A welding robot of 1.3 t stands on a square steel base: a deck carried by four upright skirts. This is the skirt at the front, and again at the rear.

- Datum: the middle of its lower edge, on the floor.
- It stands between two side skirts of mild steel, whose inner faces are 362 mm to the left and right.
- The deck's underside is 112 mm up. The skirt's outer face lies 10 mm inside the deck's edge.
- In a hard stop up to 50 kN comes down on it, from two pads on the deck that reach from 180 to 350 mm on each side of the middle.
- Leaked cooling water must run out from under the deck through a gap at floor level, at least 250 mm wide and 55 mm high.
- 600 a year.

The skirt has to carry two loads near its ends and leave its middle open. A flat plate does both, so I laser-cut it from 10 mm S235, which welds readily to its mild steel neighbours. No bend is needed.

The plate is 724 mm long and 112 mm high, to fill the space between the side skirts and under the deck. The opening is 390 mm wide at the floor, 280 mm at the top and 64 mm high. That leaves a foot from 195 to 362 mm on each side, almost exactly in line with the pads. The load therefore goes down through the feet, and the 48 mm bridge over the opening carries little.

At 50 kN the feet press on the floor with 50,000 / (2 × 167 × 10) = 15 MPa. The opening's sides slope, and its two upper corners have a 10 mm radius, so no sharp notch sits in the bridge. The 10 mm ledge under the deck's edge leaves room for a fillet weld.

The model, in build123d:

```python
"""Front skirt, drawn lying flat: x runs along it, y is up from the floor, z goes inward from its outer face. The origin is the middle of its lower edge."""

import math
from build123d import *

WAY = {"+X": Vector(1, 0, 0), "-X": Vector(-1, 0, 0), "+Y": Vector(0, 1, 0), "-Y": Vector(0, -1, 0), "+Z": Vector(0, 0, 1), "-Z": Vector(0, 0, -1)}


def outline(corners):
    """A face from corners (u, v) or (u, v, radius)."""
    stops = []
    for before, corner, after in zip([corners[-1], *corners], corners, [*corners[1:], corners[0]]):
        here, radius = Vector(*corner[:2]), corner[2] if len(corner) > 2 else 0
        if not radius:
            stops.append([here])
            continue
        back, forth = (Vector(*before[:2]) - here).normalized(), (Vector(*after[:2]) - here).normalized()
        half = math.radians(back.get_angle(forth)) / 2
        crown = here + (back + forth).normalized() * (radius / math.sin(half) - radius)
        stops.append([here + back * (radius / math.tan(half)), crown, here + forth * (radius / math.tan(half))])
    edges = []
    for stop, following in zip(stops, [*stops[1:], stops[0]]):
        if len(stop) == 3:
            edges.append(Edge.make_three_point_arc(*stop))
        if (following[0] - stop[-1]).length > 1e-6:
            edges.append(Edge.make_line(stop[-1], following[0]))
    face = Face(Wire(edges))
    return face if face.normal_at().Z > 0 else -face


def across(axis, at):
    """The sketch plane square to an axis; its coordinates are the two other axes in order."""
    return {"X": Plane.YZ.offset(at), "Y": Plane.XZ.offset(-at), "Z": Plane.XY.offset(at)}[axis]


def prism(corners, axis, start, end, taper=0, mode=Mode.ADD):
    """Extrudes an outline along X, Y or Z."""
    with BuildSketch(across(axis, start)) as sketch:
        add(outline(corners) if isinstance(corners, list) else corners)
    way, face = WAY[("+" if end > start else "-") + axis], sketch.sketch.face()
    return extrude(face if face.normal_at().dot(way) > 0 else -face, abs(end - start), dir=way, taper=taper, mode=mode)


BASE_HALF = 372
SKIRT_HEIGHT = 112
SKIRT = 10

half = BASE_HALF - SKIRT
with BuildPart() as part:
    prism([(-half, 0), (-195, 0), (-140, 64, 10), (140, 64, 10), (195, 0), (half, 0), (half, SKIRT_HEIGHT), (-half, SKIRT_HEIGHT)], "Z", 0, SKIRT)

result = part.part
```
